A door lever has to come back to level from 52 degrees either way and stay there against its arm's weight of 0.022 N m, with at least three times that in hand and no more than 0.3 N m at full travel. Round the lever's axis, with heights from the door's face, the spring has the space between a fixed boss 23.8 mm across and a tab that turns with the lever, 9.5 mm wide, from radius 16.2 to 18.8 and up to 6.8 high; a fixed lug about as wide starts at radius 19.8 in line with it, a ceiling lies at 9.1, and two 11 mm screw bosses stand 20.65 mm to left and right. Each lockset takes two, so 400,000 a year, each good for 200,000 openings indoors.

One torsion spring serves both directions if its two legs pinch the lug and the tab together. Whichever way the tab moves, it carries one leg off while the lug holds the other.

The spring is 1.4 mm spring steel wire, in three turns of 27 mm mean diameter once fitted. At level that leaves 0.9 mm round the boss and 2 mm inside the tab. At 52 degrees the coil has wound down to 25.8 mm, which still leaves 0.3 mm round the boss. The legs lie 9.5 mm apart, face to face, and end at 21.8 mm, so they overlap the lug by 2 mm. At full travel the moving leg is still about 1 mm from the screw boss.

The rate is 206,000 x 1.4⁴ / (3,667 x 27 x 3.04) = 2.6 N mm per degree. The coil is wound 45 degrees short of its fitted position, which gives 0.12 N m at level and 0.26 N m at 52 degrees. Bending stress there is about 950 MPa, roughly half the wire's strength. It is stress relieved after winding, and then measures 27 x 3.04 / (3.04 - 45/360) = 28.2 mm in mean diameter, which fitting closes to 27 mm.

CAD program (CadQuery, mm):

```python
"""Lever spring, drawn as fitted, with the lever level. Its crossed legs pinch the fixed lug and the tab, so that either way of the lever winds it tighter.

Z is the lever's axis and runs away from the door; Y points to the lug. Z = 0 is the middle of the wire at the lower leg, 0.65 mm out from the door's face.
"""

from math import asin, cos, degrees, radians
import cadquery as cq

LUG_W = 9.5
WIRE = 1.4
COIL_R = 13.5
COILS = 3
COIL_PITCH = 1.55
LEG_BEND = 3.2
LEG_TIP = 21.8
LEG_X = (LUG_W + WIRE) / 2
LEG_ANGLE = degrees(asin((LEG_X - LEG_BEND) / (COIL_R + LEG_BEND)))
LEG_ROOT = (COIL_R + LEG_BEND) * cos(radians(LEG_ANGLE))
COIL_H = COIL_PITCH * (COILS + LEG_ANGLE / 180)

helix = cq.Wire.makeHelix(COIL_PITCH, COIL_H, COIL_R)
coil = helix.rotate(cq.Vector(0, 0, 0), cq.Vector(0, 0, 1), 90 - LEG_ANGLE).Edges()[0]

legs = []
for side, z, end in ((1, 0, coil.startPoint()), (-1, COIL_H, coil.endPoint())):
    root = cq.Vector(side * LEG_X, LEG_ROOT, z)
    tip = cq.Vector(side * LEG_X, LEG_TIP, z)
    leg = cq.Edge.makeLine(tip, root)
    bend = cq.Edge.makeTangentArc(root, cq.Vector(0, -1, 0), end)
    legs.append([leg, bend])

wire = cq.Wire.assembleEdges([*legs[0], coil, *reversed(legs[1])])

spring = (
    cq.Workplane("XZ", origin=(LEG_X, LEG_TIP, 0))
    .circle(WIRE / 2)
    .sweep(wire, transition="transformed")
)

result = spring
```
